- Joins a camera head to the top of its mast on an outdoor vehicle.
- Below: the end of a square aluminium tube, 75 outside with 3 mm walls.
- Above: the head's flange, 122 square with 14 mm corner radii, bedded on sealant. Its four M5 screws stand on a 100 mm square and are put in from below, beside the tube.
- From the flange, a round boss of 62 mm hangs 19 mm down into the mast, on the same axis.
- Load: 300 N sideways, 106 mm above the joint.
- Rain and water jets.
- 20 a year.

The pull tips the joint with 300 N x 106 mm = 32 N m. Over a 100 mm pitch that is 160 N on each of two screws, so the plate needs stiffness and a good weld more than strength. I take 6 mm of 5052-H32, which welds well to the tube and stays flat enough for the sealant.

The outline copies the flange, 122 square with 14 mm radii, so there is no ledge to hold water. The screw holes are 5.5 mm. At that pitch an M5 button head still has nearly 8 mm between itself and the tube's faces.

The middle hole is 63 mm: the boss passes with half a millimetre all round, and a 3 mm rim remains inside the tube's wall. The part is laser-cut flat, with nothing to machine.

The part in FreeCAD (millimetres):

```python
"""Mast top."""

import FreeCAD as App
import Part
from FreeCAD import Vector


def corners(dx, dy, x=0, y=0):
    """The four corners of a hole pattern dx by dy."""
    return [(x + a * dx / 2, y + b * dy / 2) for a in (-1, 1) for b in (-1, 1)]


CLEAR = {2: 2.4, 3: 3.4, 4: 4.5, 5: 5.5, 6: 6.6, 8: 9, 10: 11}
MAST_PLATE_T = 6
HEAD_FLANGE, HEAD_FLANGE_R, HEAD_SCREWS, MAST_TOP_HOLE = 122, 14, corners(100, 100), 63


def holes(shape, spots, d, depth):
    return shape.cut([Part.makeCylinder(d / 2, depth, Vector(x, y, 0)) for x, y in spots])


plate = Part.makeBox(HEAD_FLANGE, HEAD_FLANGE, MAST_PLATE_T, Vector(-HEAD_FLANGE / 2, -HEAD_FLANGE / 2, 0))
upright = [e for e in plate.Edges if e.BoundBox.ZLength > MAST_PLATE_T / 2]
part = plate.makeFillet(HEAD_FLANGE_R, upright)
part = holes(part, HEAD_SCREWS, CLEAR[5], MAST_PLATE_T)
part = holes(part, [(0, 0)], MAST_TOP_HOLE, MAST_PLATE_T)

result = part
Part.show(result)
```
